- Job: the sill under a pair of flush doors in a dog crate cabinet. It ties two uprights together and stiffens the floor panel.
- Datum: middle of the sill's lower edge, at the front face.
- Uprights: 15 mm thick, flush in front, inner edges at 335 mm left and right. From each, two 6 mm dowels stand out 15 mm, at heights of 15 and 35 mm.
- Floor panel underneath: 6 mm dowels stand up 20 mm at 208 mm left and right. 4 mm wood screws come up 25 mm at 176 mm left and right.
- All dowels and screws lie 7.5 mm behind the front face.
- Room: door edges pass 52 mm above the datum; a cushion starts 18.5 mm behind the front face.
- Load: a 20 kg dog stepping on the middle, 200 N.
- Wet accidents and wiping.
- 10,000 a year.

A straight strip is enough here, so it is sawn from 15 mm oak-papered MDF and bored in its ends and lower edge. At 50 mm high it stays 2 mm below the doors.

As a beam on its own, 200 N at the middle of 670 mm gives 33.5 N·m; over 6,250 mm³ that is 5.4 MPa, modest for MDF.

The end bores are 16 mm deep for 15 mm of dowel, and the lower ones 21 mm for 20 mm, so no dowel bottoms before the joint closes. The screws get 3 mm pilots, 27 mm deep, because a 4 mm screw driven into the edge of MDF without one can split it. Foil seals the open edges against wet.

The part in CadQuery (millimetres):

```python
"""Front bottom rail, centred on the origin and drawn upside down.

The lower edge is at +Y and the front face at +Z.
"""

import cadquery as cq

WIDTH = 800
BOARD = 15
STRIP = 50
INNER_W = WIDTH - 2 * BOARD
OPEN_W = INNER_W - 2 * STRIP
DOWEL_PITCH = 20
RAIL_DOWEL_PITCH = 416
DOWEL_BORE = (6, 16)
DOWEL_EDGE_BORE = (6, 21)
FLOOR_PILOT = (3, 27)
FLOOR_SCREW_PITCH = 352


def edge_bores(body, side, bore, pitch):
    return (
        body.faces(side)
        .workplane(origin=(0, 0, 0))
        .rarray(pitch, 1, 2, 1)
        .hole(*bore)
    )


def rail(length):
    body = cq.Workplane("XY").box(length, STRIP, BOARD)
    for end in ("<X", ">X"):
        body = edge_bores(body, end, DOWEL_BORE, DOWEL_PITCH)
    return body


def bottom_rail(length):
    body = rail(length)
    body = edge_bores(body, ">Y", DOWEL_EDGE_BORE, RAIL_DOWEL_PITCH)
    return edge_bores(body, ">Y", FLOOR_PILOT, FLOOR_SCREW_PITCH)


result = bottom_rail(OPEN_W)
```
